The part covers three sliding jaws on a low gripper and keeps them down in their guides.

Interfaces, from the gripper's axis and one jaw's direction:
- Body: 82 mm across, flat top. Six M5 threads on radius 34, 26.5° either side of each jaw. Two 4 mm pins on radius 25.6, at 60 and 180°.
- Jaws: 20.9 mm wide, at 0, 120 and 240°, sliding out 6.6 mm just under the part.
- Fingers bolt to the jaws' tops through the part. Their feet are up to 13 mm wide and start at radius 18.5 with the jaws closed. Above it they spread and sweep 5.5 mm over the body's top.
- M4 screws with 7 mm heads pass down on radius 36.7, midway between jaws.
- Load: a long finger tips its jaw, which presses up with about 2.1 kN near one end of its 26 mm guided length.

Yearly need: 500. The jaws slide greased.

The fingers leave 5.5 mm, so the plate is 5 mm thick and its screws must be sunk. An ordinary low M5 head, 3.5 mm high, would leave less than 1.5 mm under it. Extra-low heads of 1.5 mm sit in 1.6 mm counterbores and leave 3.4 mm. That thin seat is why the plate is 7075-T6.

It is milled from plate, sliding face first, and hard anodised for the jaws. Three notches 13.6 mm wide start at radius 18 and let the fingers' feet through. Beside each notch the plate overlaps the jaw by 3.7 mm, of which about 3.3 mm bears once the jaw's edge is chamfered. With 2.1 kN on two such lips over half the guided length, the pressure peaks near 50 MPa.

Scallops 10 mm wide clear the M4 heads. There are three reamed pin holes for two pins, so the plate fits in any of its three positions.

The model, in build123d:

```python
"""Top plate C."""

import math
from collections import namedtuple
from build123d import *

PIPE = 9.728  # G1/8, ISO 228
PITCH = {2: 0.4, 2.5: 0.45, 3: 0.5, 4: 0.7, 5: 0.8, 6: 1, 8: 1.25, PIPE: 0.907}  # ISO 261 coarse, and the pipe thread
CORE = {2: 1.6, 2.5: 2.05, 3: 2.5, 4: 3.3, 5: 4.2, 6: 5, 8: 6.8, PIPE: 8.8}  # tap drills
THIN_HEAD = (9, 1.5, 3)
GLAND = {1.5: (1.2, 2), 2: (1.72, 2.65), 2.5: (2.2, 3.15)}  # O-ring cord: groove depth from the mating face, width; 1.5 is static, the others slide
DRILL_POINT = 140
REAM_STOCK, REAM_RUNOUT = 0.2, 0.6
LEAD, BREAK = 0.5, 0.3  # lead-in chamfers, broken edges
RAMP = 0.9  # the length of a 30 degree lead-in for an O-ring
PISTON_PLAY = 0.15
SLIP = 0.03
PRESS = 0.02  # a dowel's press hole is reamed this much under
JAWS = (0, 120, 240)
BAYS = (60, 180, 300)  # midway between the jaws
Hole = namedtuple("Hole", "kind d depth through mouth seat point", defaults=(False, 0, None, DRILL_POINT))
PORT_FACE = 1  # depth of a port's spot face
M5_PORT = Hole("tap", 5, PORT_FACE + 4.5, mouth=BREAK)
PASSAGE_D = 2  # for grease, and from a port to its chamber in the 60 mm bores
FINGER_PIN = (3, 12)  # ISO 8734
PLATE_PIN = (4, 10)
WEDGE_PIN = (2.5, 6)
WEDGE_PIN_IN = 4
GLUE_GAP = 0.1  # round and over a magnet
PISTON_PIN_HOLE = Hole("ream", WEDGE_PIN[0] + SLIP, WEDGE_PIN[1] - WEDGE_PIN_IN + 0.3, mouth=BREAK)


class Band:
    """A split PTFE guide band under a piston's seal: it takes the side load, and the rim stays clear of the bore."""
    width, thick, gap = 2.4, 1.5, 2
    groove_w, groove_depth = 2.5, 1.55  # ISO 10766
    rim_t, rim_play, z, seal_z = 8.3, 0.4, 2.15, 5.8  # heights count from the rim's lower face


class Piston60:
    bore, rod, bolt, bolt_l = 60, 16, 6, 16
    height, boss, boss_d = 8, 1, 26  # the bosses are the end stops, and let the air under the faces
    face, seal_z = height - boss, height / 2
    socket, recess, recess_d = 1.5, 1.5, 12  # for the rod's end; for the bolt's sealing washer
    clear_d, pin_r = 6.6, 5.6
    magnet, magnet_r, magnets = (6, 4), 23.7, (-36, 36)  # 5 mT or more at the switch grooves
    seal, rod_seal = (55, 2.5), (16, 2)


class PistonC(Piston60):
    """C is too low for a long rod bearing, so its piston is the second guide; the rim stands round the upper stop."""
    boss, dish_d = 0.7, 27
    face, seal_z = boss + Band.rim_t, boss + Band.seal_z
    magnets = (-40, 40)


SLOPE = 38  # of the hooks to the axis
JAW_PER_LIFT = math.tan(math.radians(SLOPE))


class SmallHook:
    plate, reach = 6, 22.5  # reach: where the floor of the jaw's slot meets the wedge's underside
    tip_r = 20.7  # the blunt tip finds the slot of a jaw that stands 1 mm off its place
    arm, neck, slot, blend = 10, 5, 3, 16
    thread = 14


class Tee:
    neck, flange, flange_h, under_cut = 14, 24, 4, 24.4
    run_out = 1  # a round groove for the grinding wheel at the foot of the neck
    height, proud = 15.7, 0.8  # of the jaw; above the body
    flat, bevel = 10, 20  # the jaw's end: flat width, angle of the bevels beside it
    pin_pitch, pin_out = 19, 6.5
    pin_hole = Hole("ream", FINGER_PIN[0] - PRESS, FINGER_PIN[1] - pin_out, mouth=BREAK)
    screw_hole = Hole("tap", 5, 6.5, mouth=BREAK)


MASTER = 240  # the angle of gripper A's master jaw


class A:
    name, at, turn = "A", (26, -11), -16.3
    dia, height, base = 80, 63, 5.5
    taper_z, top_r, edge_r = 52, 38.5, 2
    waist_z, waist_w, waist_depth = 30, 1.6, 0.8
    cover_d, cover_t, cover_play, notch_play = 51.2, 2.5, 0.6, 0.3
    cover_screw_r, cover_screw_l, oil_r = 20.7, 8, 11.7
    cover_hole = Hole("drill", 3.4, cover_t, True, mouth=1.7)  # ISO 10642 M3
    cover_thread = Hole("tap", 3, 6.5, mouth=BREAK)
    oil_hole = Hole("drill", 2, cover_t, True)
    relief_at, relief_r, relief_z = 42.7, 12, 32.5
    mount_r, mount_d = 35.3, 5.5  # for M5
    sensor_r, sensor_y, sensors = 35.3, (0,), (MASTER - 36, MASTER + 36)
    ports, spot_d = ((-45, 11.5), (-15, 23.2)), 10.5  # opens, closes
    port, air_d = M5_PORT, PASSAGE_D
    purge_at, purge = (-23.5, 44.5), Hole("tap", 3, 5.5, seat=(5, 0.5))
    bracket_at, bracket = (MASTER, 28), Hole("tap", 2.5, 4)
    index_at, index_z = MASTER - 10.7, (32, 47)
    jaw_in, jaw_out, pin_x = 13, 39.6, 16.5
    stroke, drawn = 6.6, 0
    piston, hook, clocked = Piston60, SmallHook, MASTER
    bore, floor, seal = piston.bore, 9.5, (57, 1.5)
    lift = stroke / JAW_PER_LIFT  # the piston's stroke
    roof = floor + piston.height + lift
    sole = height + Tee.proud - Tee.height
    wedge_z, nose, nose_top = 45.7, 7.5, 60.2
    channel = 15  # the wedge's way into the jaw; beside it the flanges run on to the nose
    well_d, well_z = 26, 42.5
    pocket_w, pocket_r, pocket_corner = 12, 22, 3.5  # room for the wedge's arms under the guides
    bolt_room = (14, 3.5 + 0.7)
    pilot = (40, 1.5)
    screw_r, screw, screw_l = 34.8, 4, 10
    screw_hole = Hole("drill", 4.5, base, True, seat=(7.5, 3))
    screw_thread = Hole("tap", 4, 9, mouth=BREAK)
    dowel_r, dowel_d, dowels, clock_at = 35, 4, (42, 222), 90
    grip, payload, seconds = 1219, 7.8, 0.05  # newtons at all three jaws, kg, one stroke


class C:
    name, at, turn = "C", (-85.2, 10.4), -46.4
    dia, height, plate_t = 82, 55, 5
    top = height - plate_t
    notch_x, notch_w, notch_corner = 18, 13.6, 1.1
    screw_r, screw_angle, screw_l = 34, 26.5, 12
    screw_hole = Hole("drill", 5.5, plate_t, True, seat=(10, THIN_HEAD[1] + 0.1))
    pin_r, pins = 25.6, BAYS[:2]
    relief_at, relief_r, relief_z = 37.5, 5, 27.5
    guide_w, sole, jaw_out = 21, 34, 41
    top_x = (20.7, 28.7, 36.7)  # dowel, screw, dowel
    end_y, end_z = 6.5, (3.6, 10.7)  # dowels, screws
    finger_pin, finger_screw = Hole("ream", 3, 5, mouth=BREAK), Hole("tap", 4, 6, mouth=0.5)
    stroke, drawn = 6.6, 2
    piston, hook, clocked = PistonC, SmallHook, 120
    bore, floor, cone, cone_angle = piston.bore, 9, 0.6, 20  # the cone leads the piston's seal in
    lift = stroke / JAW_PER_LIFT
    roof = floor + piston.height + lift
    hub_d, recess_d, recess = 25, 59.8, 2.2  # round the rod's bearing the roof makes room for the piston's rim
    wedge_z, nose, nose_corner = 34.5, 6.5, 1
    channel = 13  # beside it the jaw's cheeks run on to the nose
    well_d = 26
    screw_thread = Hole("tap", 5, 12, mouth=BREAK)
    cap_d, cap_boss, seal = 63, (30, 2), (60, 1.5)
    clip_z, clip_t, clip_slot, clip_groove = 2.5, 2, 2.15, 66  # DIN 472 63 x 2
    cap_z = clip_z + clip_t + 0.1
    bolt_room = A.bolt_room
    mount_r, mount_d = 36.7, 4.5  # for M4
    sensor_r, sensors, sensor_top = 36.7, (clocked + piston.magnets[0], clocked + piston.magnets[1]), 30
    drop_w, drop_z = 4.4, 25  # from here up a groove is open: the switch drops in from the side and slides down
    ports, spot_d = ((clocked - 15, floor + 1), (clocked + 15, roof + 1)), 12
    port, air_d = M5_PORT, PASSAGE_D
    dowel_r, dowels, dowel_hole = 36.7, (30, 210), Hole("ream", 4, 6, mouth=BREAK)
    grip, payload, seconds = A.grip, 7.8, 0.05


def polar(r, angle):
    return r * math.cos(math.radians(angle)), r * math.sin(math.radians(angle))


def turned_by(point, angle):
    c, s = polar(1, angle)
    return point[0] * c - point[1] * s, point[0] * s + point[1] * c


def ring_of(r, angles):
    return [polar(r, a) for a in angles]


def at_jaws(*points, jaws=JAWS):
    return [turned_by(p, a) for a in jaws for p in points]


def outline(points, plane=Plane.XY):
    """A polygon; a third number on a corner rounds it."""
    with BuildSketch(plane) as sketch:
        Polygon(*[p[:2] for p in points], align=None)
        for p in points:
            if len(p) == 3:
                fillet(sketch.vertices().sort_by_distance((p[0], p[1], 0))[0], p[2])
    return sketch.sketch


def section(points):
    """Half section (r, z) of a turned piece."""
    return outline(points, Plane.XZ)


def groove(root_r, open_r, z, width, ramps=(0, 0)):
    """ramps: how deep a lead-in cuts the lower and the upper edge, where an O-ring has to pass them."""
    points = []
    for side, ramp in zip((-1, 1), ramps):
        edge = z + side * width / 2
        mouth = [(open_r + math.copysign(ramp, root_r - open_r), edge)] if ramp else []
        points += [(root_r, edge), *mouth, (open_r, edge + side * ramp * RAMP / LEAD)][::-side]
    return section(points)


def outer_gland(bore, ring, z):
    """Root radius, mouth radius, middle and width of an O-ring groove on a piston or spigot."""
    depth, width = GLAND[ring[1]]
    return bore / 2 - depth, bore / 2, z, width


def pilot_drill(hole):
    """Diameter and full-diameter depth of the drill that goes first."""
    if hole.kind == "tap":
        return CORE[hole.d], hole.depth + (0 if hole.through else 3 * PITCH[hole.d])
    if hole.kind == "ream":
        return round(hole.d - REAM_STOCK, 1), hole.depth + (0 if hole.through else REAM_RUNOUT)
    return hole.d, hole.depth


def point_of(d, angle=DRILL_POINT):
    return d / 2 / math.tan(math.radians(angle / 2))


def cutter(hole):
    """The room that a hole takes, from just above z = 0 downward."""
    r, (d, depth) = hole.d / 2, pilot_drill(hole)
    z = -hole.seat[1] if hole.seat else 0
    rim = hole.seat[0] / 2 if hole.seat else r + hole.mouth
    points = [(0, BREAK), (rim, BREAK)] + ([(rim, z)] if hole.seat else [])
    points += [(r + hole.mouth, z), (r, z - hole.mouth)] if hole.mouth else [(r, z)] if hole.seat else []
    points += [(r, -hole.depth)]
    if depth > hole.depth:
        points += [(d / 2, -hole.depth), (d / 2, -depth)]
    points += [(0, -depth - (0 if hole.through or hole.kind == "flat" else point_of(d, hole.point)))]
    with BuildPart() as room:
        revolve(section(points), Axis.Z)
    return room.part


def holes(hole, points, z, from_below=False):
    """A pattern of upright holes that start at height z."""
    tool = cutter(hole)
    return [Pos(x, y, z) * Rot(X=180 * from_below) * tool for x, y in points]


def spokes(width, start, end, corner=0):
    """Three bars along the jaws."""
    with BuildSketch() as sketch:
        with PolarLocations((start + end) / 2, 3):
            RectangleRounded(end - start, width, corner) if corner else Rectangle(end - start, width)
    return sketch.sketch


def reliefs(g):
    """The scallops between the jaws that clear the mounting screws."""
    with BuildSketch() as sketch:
        with PolarLocations(g.relief_at, 3, BAYS[0]):
            Circle(g.relief_r)
            if g.relief_at < g.dia / 2:
                Rectangle(2 * g.relief_r, 2 * g.relief_r, align=(Align.MIN, Align.CENTER))
    return sketch.sketch


UP = (0, 0, 1)


def plate_screws():
    return at_jaws(polar(C.screw_r, -C.screw_angle), polar(C.screw_r, C.screw_angle))


def plate_outline():
    with BuildSketch() as sketch:
        Circle(C.dia / 2)
        add(spokes(C.notch_w, C.notch_x, C.dia, C.notch_corner), mode=Mode.SUBTRACT)  # round corners
        add(reliefs(C), mode=Mode.SUBTRACT)
    return sketch.sketch


def plate_pattern():
    return [(C.screw_hole, plate_screws()), (Hole("ream", PLATE_PIN[0] + SLIP, C.plate_t, True, BREAK), ring_of(C.pin_r, BAYS))]


def banded_rim(bore, z):
    r, top = (bore - Band.rim_play) / 2, z + Band.rim_t
    return [(r - BREAK, z), (r, z + BREAK), (r, top - BREAK), (r - BREAK, top)]


def band_groove(bore, rim_z):
    return bore / 2 - Band.groove_depth, bore / 2, rim_z + Band.z, Band.groove_w


def piston_outside(p):
    r, boss = (p.bore - PISTON_PLAY) / 2, p.boss_d / 2
    plain = [(r - LEAD, p.boss), (r, p.boss + LEAD), (r, p.face - LEAD), (r - LEAD, p.face), (boss, p.face), (boss, p.height)]
    return [(boss, 0), (boss, p.boss)] + (banded_rim(p.bore, p.boss) if p is PistonC else plain)


def piston_bore(p):
    r, z = p.rod / 2, p.height - p.socket
    dish = [(p.dish_d / 2, p.face), (p.dish_d / 2, p.height)] if p is PistonC else []
    seat = [(p.recess_d / 2, p.recess), (p.recess_d / 2, 0)] if p.recess else []
    return dish + [(r + BREAK, p.height), (r, p.height - BREAK), (r, z), (p.clear_d / 2, z), (p.clear_d / 2, p.recess)] + seat


def piston_grooves(p):
    return [outer_gland(p.bore, p.seal, p.seal_z)] + ([band_groove(p.bore, p.boss)] if p is PistonC else [])


def magnet_hole(p):
    return Hole("flat", p.magnet[0] + GLUE_GAP, p.magnet[1] + GLUE_GAP)


def piston_pattern(p):
    return [(p.face, magnet_hole(p), ring_of(p.magnet_r, p.magnets)), (p.height - p.socket, PISTON_PIN_HOLE, [(p.pin_r, 0)])]


def piston(p):
    with BuildPart() as disc:
        revolve(section(piston_outside(p) + piston_bore(p)), Axis.Z)
        for sizes in piston_grooves(p):
            revolve(groove(*sizes), Axis.Z, mode=Mode.SUBTRACT)
        for z, hole, points in piston_pattern(p):
            add(holes(hole, points, z), mode=Mode.SUBTRACT)
    return disc.part


with BuildPart() as plate:
    extrude(plate_outline(), C.plate_t, UP)
    for hole, points in plate_pattern():
        add(holes(hole, points, C.plate_t), mode=Mode.SUBTRACT)

result = plate.part
```
